Each of a robot's two track arms has a gas spring that presses a wheel into its track with 500 N. The part wanted carries that force from the spring to the wheel's head, and its length must be adjustable with a spanner when the track is set. Counting from the end face of the spring's rod: an M6 stud stands 10 mm out of it, and a stainless 303 sleeve in the head, threaded M10 and 34.6 mm long, begins at 59 mm. A thin M10 nut, 5 mm high, locks the setting against the sleeve. Guide rods on both sides leave 26 mm between them. Mud, water and grit reach everything here. The yearly need is 120.

A 10 mm stainless 303 bar, 75 mm long, is turned and threaded. It stands in the open among mud and water, so plain steel would seize in its thread. Stainless steel can gall in the sleeve's stainless thread too, so the M10 thread is coated with anti-seize paste before it is screwed in.

The lower end is tapped M6, 13 mm deep, and takes the whole stud. The ring of metal round that thread has 50 mm2, so 500 N gives 10 MPa.

The upper 40 mm are threaded M10. Of these, 16 mm sit in the sleeve and 5 mm in the lock nut; the sleeve takes another 18 mm when the assembly is shortened. Two flats, 8 mm apart and 8 mm long, take the spanner. They start 18 mm from the lower end, beyond the tapped hole, so they are cut in solid bar.

The model, in OpenSCAD:

```openscad
// Push rod. z runs along the arm from its pivot to the head; the end face of the spring's rod is at z = 291.

$fn = 96;
eps = 0.01;

SIDES = [1, -1];
LEAD = 0.5;  // lead-in chamfer

SPRING_TIP = 291;
ADJUSTER_START = 350;

top = ADJUSTER_START + 16;

difference() {
    rotate_extrude()
        polygon([
            [0, SPRING_TIP],
            [5 - LEAD, SPRING_TIP],
            [5, SPRING_TIP + LEAD],
            [5, top - 1],
            [5 - 1, top],
            [0, top]
        ]);

    translate([0, 0, SPRING_TIP - eps])
        cylinder(d = 6, h = 13 + eps);

    for (side = SIDES)  // for an 8 mm spanner
        translate([side * 5, 0, SPRING_TIP + 18 + 8 / 2])
            cube([2, 12, 8], center = true);
}
```
